Users bolt their grippers to this face at the end of a robot arm; behind it a force sensor must feel every load. Depths are from the tool face.

- Tool side to ISO 9409-1-50-4-M6: Ø63 spigot, Ø31.5 recess, four M6 on Ø50 at 45°, Ø6 pin hole at radius 25, 270°. Screws enter up to 8 mm.
- Sensor hub: Ø32 face at 18.7 mm, with a Ø12 pilot bore, six M4 clearance holes on Ø23 from 30°, and two Ø4 dowels, 12 mm long, half in each part, at radius 12, 0° and 120°.
- The sensor's outer wall, Ø90 outside and Ø80 inside, ends at 10.85 mm. Only a soft gasket, squeezed to 1.35 mm, may bridge to it.
- Worst load: 115 N m about the axis, for a moment, when the wrist's brake catches it at speed. The drive itself gives 55 N m at most.
- Tools are changed often; splashes.
- Quantity: 5,000 a year.

All load must pass through the hub, so the flange is shaped like a mushroom. A Ø32 boss meets the hub, a Ø63 body carries the tool's threads, and a thin Ø90 rim only covers the gasket. The rim is 3 mm thick with its back at 9.5 mm, which leaves the gasket its 1.35 mm.

The two dowels stand 20.8 mm apart. If they take 115 N m alone, each carries 115 / 0.0208 = 5.5 kN, or 230 MPa on the aluminium. 7075 yields at about 500 MPa and bears that, and its threads stand up to frequent tool changes. The dowels themselves then see 440 MPa in shear, too much for soft pins, so they must be hardened ones. The piece is turned, then drilled.

The M6 holes are 9.5 mm deep, for screws that enter 8. The recess is 6 mm deep, and the M4 holes from behind stop 3.5 mm short of its floor, so no splash gets through. The uneven angle of the dowels lets the flange on one way only.

The model, in build123d:

```python
"""Tool flange."""

import math
from dataclasses import dataclass
from build123d import *

WRIST_2_OFFSET = 119.85
WRIST_3_OFFSET = 116.55
SEAM = 1.5  # between a housing and the piece that it turns
BAND_T = 1.5
RIM_SLANT = 16
RIM_OVER_PORT = 2
LIP_T, LIP_W = 4, 6  # the shoulder in a mouth
DOWEL_GRIP = 0.01
LEAD_IN = 0.5
SLIP = 0.05
BEARING_W = 7
BEARING_SECTION = 6
GUIDE_W = 4
CARRIER_T = 1
CARRIER_DEPTH = 9.5
CARRIER_BEND = 2
KEY_OVER_FLOOR = 5.5
BEARING_BOSS_H = 9
CLUTCH_H = 2.2
FACING_T = 0.5
PRESSURE_T = 0.8
STAR_T = 2
STAR_TO_STEM = 1.3
PIN_COLLAR_H = 3
PIN_STEM_D = 3
PIN_UNDER_STAR = 0.5
SOLENOID_D = 13
PLATE_T = 3
SPACER_T = 1
BOARD_T = 1.6
RING_GAP = 1.4
CAP_WELL_DEPTH = 6.5
CAP_WELL_FLOOR = 2
GASKET_FITTED = 1.35
HOLDER_STANDOFFS = (10, 25)


@dataclass(frozen=True)
class Module:
    """One size of joint. Z runs from the housing's output face to the cap; the side port looks along +X."""
    name: str
    d: float
    axis: float  # height of the port's axis
    port: float  # from the joint's axis to the port's face
    back: float  # from the port's axis to the top of the cap
    band: float
    cap_edge: float
    cap_angles: tuple
    cap_ribs: tuple
    wall: float
    cap_wall: float
    spigot: float
    screw: int
    seam_screws: tuple  # count, length
    gear_screws: tuple
    flange_screws: tuple
    frame: int
    gear_d: float
    gear_circle: float
    spline_d: float
    spline_circle: float
    spline_t: float
    web: float  # height of the output flange's inner face
    seat: float  # height of the gear's seat in the housing
    bulkhead: float
    stator_d: float
    stack: float
    overhang: float
    gap_d: float
    rotor_bore: float
    journal: float
    tail: float
    circlip: tuple  # groove diameter, thickness
    clutch: tuple  # the brake's nested friction washers: waves, count, free height of one
    shim_d: float
    shaft_bore: float
    tube_d: float
    tube_bore: float
    guide_d: float
    encoder: tuple  # ring diameter, pole pairs of the outer track, pole width
    key_angle: float  # a key reaches the output ring's screw from here: over the low side of the rim, or through the side port
    tie: float  # from the cable holder up to the lower tie on its tab
    pin_r: float
    post_r: float
    board_r: float
    motor: tuple  # N m, A rms in each phase
    drive: tuple  # rated and peak N m, degrees a second
    grams: tuple  # gear, motor
    holder_h: int = HOLDER_STANDOFFS[0]
    pocket_y: float | None = None  # the cored pockets under the side port begin so far to each side of its middle

    r = property(lambda s: s.d / 2)
    collar = property(lambda s: s.d - 2 * BAND_T)
    throat = property(lambda s: s.spigot - 2 * LIP_W)
    port_room = property(lambda s: (s.r - s.wall - 1.5, s.port - s.band - LIP_T))  # radius and length, up to the mouth's shoulder
    dowel_r = property(lambda s: (s.spigot - LIP_W) / 2)
    pitch_d = property(lambda s: round(2.54 * s.frame))
    bearing_d = property(lambda s: s.journal + 2 * BEARING_SECTION)
    shaft_bearing = property(lambda s: (s.journal, s.bearing_d, BEARING_W))
    guide_bearing = property(lambda s: (s.neck, s.guide_d, GUIDE_W))
    race = property(lambda s: s.web + s.spline_t)  # where the main bearing begins
    hat = property(lambda s: s.seat - CARRIER_T)  # where the flexspline ends
    land = property(lambda s: s.journal + 5)  # the track of the inner seal
    seal_z = property(lambda s: s.seat - CARRIER_DEPTH + CARRIER_BEND)
    floor = property(lambda s: s.seat + s.bulkhead)
    stack_z = property(lambda s: s.seat + s.overhang + 1.5)
    deck = property(lambda s: s.stack_z + s.stack + s.overhang + 1.5)
    slot_x = property(lambda s: s.gap_d / 2 + 2)
    key_z = property(lambda s: s.floor + KEY_OVER_FLOOR)
    guide_z = property(lambda s: s.deck + 1)
    neck = property(lambda s: s.tube_d - 1)  # both ends of the cable tube
    star_r = property(lambda s: s.pin_r - PIN_STEM_D / 2 - STAR_TO_STEM)
    star_z = property(lambda s: s.deck + BEARING_BOSS_H + 1)
    pressure_z = property(lambda s: s.star_z + STAR_T + FACING_T)
    shim_z = property(lambda s: s.pressure_z + PRESSURE_T + CLUTCH_H)
    pin_z = property(lambda s: s.star_z - PIN_UNDER_STAR - PIN_COLLAR_H)  # the top of the bush
    solenoid_r = property(lambda s: min(s.pin_r, s.board_r - SOLENOID_D / 2))
    plate_z = property(lambda s: s.star_z + 9)
    board_z = property(lambda s: s.plate_z + PLATE_T + SPACER_T)
    board_top = property(lambda s: s.board_z + BOARD_T)
    board_flat = property(lambda s: s.board_r - 7.5)
    tongue = property(lambda s: s.board_flat + 6)  # where the wires pass the cooling plate, beside its tab
    ring_d = property(lambda s: s.encoder[0])
    ring_z = property(lambda s: s.board_top + RING_GAP)
    reader_r = property(lambda s: s.encoder[1] * s.encoder[2] / math.pi - 1.8)  # midway between the two tracks
    hub_z = property(lambda s: s.web - 14.5)
    dish_d = property(lambda s: s.spline_circle + 1.5 * s.screw + 2)
    rim = property(lambda s: s.r + RIM_OVER_PORT - s.r * math.tan(math.radians(RIM_SLANT)))  # above the port's axis
    cap_face = property(lambda s: s.rim + GASKET_FITTED / math.cos(math.radians(RIM_SLANT)))
    cap_foot = property(lambda s: s.rim - (s.r + 4) * math.tan(math.radians(RIM_SLANT)))
    cap_seat = property(lambda s: s.back - CAP_WELL_DEPTH - CAP_WELL_FLOOR)


SMALL_PORT = 57
SMALL = Module("Small", d=90, axis=WRIST_2_OFFSET - SMALL_PORT - SEAM, port=SMALL_PORT, back=55, band=9, cap_edge=7.5, cap_angles=(60, 180, 300), cap_ribs=(110, 180, 250),
               wall=3.5, cap_wall=2.2, spigot=78, screw=3, seam_screws=(8, 10), gear_screws=(8, 25), flange_screws=(12, 20),
               frame=20, gear_d=84, gear_circle=77, spline_d=68, spline_circle=60, spline_t=8.5, web=5, seat=32, bulkhead=8.5,
               stator_d=60, stack=11, overhang=4.5, gap_d=43, rotor_bore=33, journal=25, tail=22, circlip=(21, 1.2), clutch=(3, 1, 2.8), shim_d=30, shaft_bore=18, tube_d=16, tube_bore=12,
               guide_d=21, encoder=(35, 32, 1.5), key_angle=9, tie=8, pin_r=35, post_r=36.5, board_r=40.5, motor=(0.55, 4), drive=(35, 55, 180), grams=(640, 210), pocket_y=24)
FLANGE_L = WRIST_3_OFFSET - SMALL.axis - SEAM
FLANGE_SPIGOT, FLANGE_SPIGOT_H, FLANGE_RECESS, FLANGE_RECESS_H, FLANGE_CIRCLE, FLANGE_PIN = 63, 6.5, 31.5, 6, 50, 6
FLANGE_DISC_T, FLANGE_BACK = 3, 15
SPOKE_Z = 27
SPOKE_T = 8
HUB_D = 32
HUB_BORE = 12
HUB_CIRCLE = 23
HUB_DOWEL_D, HUB_DOWEL_L, HUB_DOWEL_R, HUB_DOWEL_ANGLES = 4, 12, 12, (0, 120)  # they carry the torque, and let the flange on one way only
ROOTED = (Align.CENTER, Align.CENTER, Align.MIN)


def polar(radius, angle):
    return radius * math.cos(math.radians(angle)), radius * math.sin(math.radians(angle))


def bolt_circle(d, count, start=None):
    """Evenly spaced points, half a step off the X axis unless a start is given."""
    return [polar(d / 2, (180 / count if start is None else start) + 360 * k / count) for k in range(count)]


def corners(points):
    """Turns rows of (diameter, z, chamfer, arc radius from the row before) into (radius, z, arc radius)."""
    rows = [(*p, 0, 0)[:4] for p in points]
    spots = [Vector(d / 2, z) for d, z, _, _ in rows]
    out = []
    for k, (_, _, size, arc) in enumerate(rows):
        ends = [spots[k] + (other - spots[k]).normalized() * size for other in (spots[k - 1], spots[(k + 1) % len(spots)])] if size else [spots[k]]
        out += [(end.X, end.Y, 0 if n else arc) for n, end in enumerate(ends)]
    return out


def half_section(points):
    """The half section of a round piece, in the XZ plane."""
    rows = corners(points)
    with BuildSketch(Plane.XZ) as half:
        with BuildLine():
            for a, b in zip(rows[-1:] + rows, rows):
                RadiusArc(a[:2], b[:2], b[2]) if b[2] else Line(a[:2], b[:2])
        make_face()
    return half.sketch


HUB_DOWELS = [polar(HUB_DOWEL_R, angle) for angle in HUB_DOWEL_ANGLES]


def tool_flange_section():
    """The origin is the middle of the tool face."""
    hub, disc = SPOKE_Z + SPOKE_T - FLANGE_L, -FLANGE_SPIGOT_H - FLANGE_DISC_T
    return [(0, hub - 2), (HUB_BORE - SLIP, hub - 2, LEAD_IN), (HUB_BORE - SLIP, hub), (HUB_D, hub), (HUB_D, -FLANGE_BACK), (FLANGE_SPIGOT, -FLANGE_BACK, LEAD_IN), (FLANGE_SPIGOT, disc),
            (SMALL.d, disc), (SMALL.d, -FLANGE_SPIGOT_H, 1), (FLANGE_SPIGOT, -FLANGE_SPIGOT_H), (FLANGE_SPIGOT, 0, LEAD_IN), (FLANGE_RECESS, 0, LEAD_IN),
            (FLANGE_RECESS, -FLANGE_RECESS_H), (0, -FLANGE_RECESS_H)]


with BuildPart() as piece:
    revolve(half_section(tool_flange_section()), Axis.Z)
    with Locations(*bolt_circle(FLANGE_CIRCLE, 4)):
        CounterSinkHole(3, 3 + LEAD_IN, 9.5, 90)
    with Locations((0, -FLANGE_CIRCLE / 2)):
        CounterSinkHole(FLANGE_PIN / 2, FLANGE_PIN / 2 + LEAD_IN, 7, 90)
    with Locations(*[(x, y, SPOKE_Z + SPOKE_T - FLANGE_L) for x, y in bolt_circle(HUB_CIRCLE, 6)]):
        Cylinder(2, 9.2, align=ROOTED, mode=Mode.SUBTRACT)
    with Locations(*[(x, y, SPOKE_Z + SPOKE_T - FLANGE_L) for x, y in HUB_DOWELS]):
        Cylinder((HUB_DOWEL_D - DOWEL_GRIP) / 2, HUB_DOWEL_L / 2 + 1, align=ROOTED, mode=Mode.SUBTRACT)

result = piece.part
```
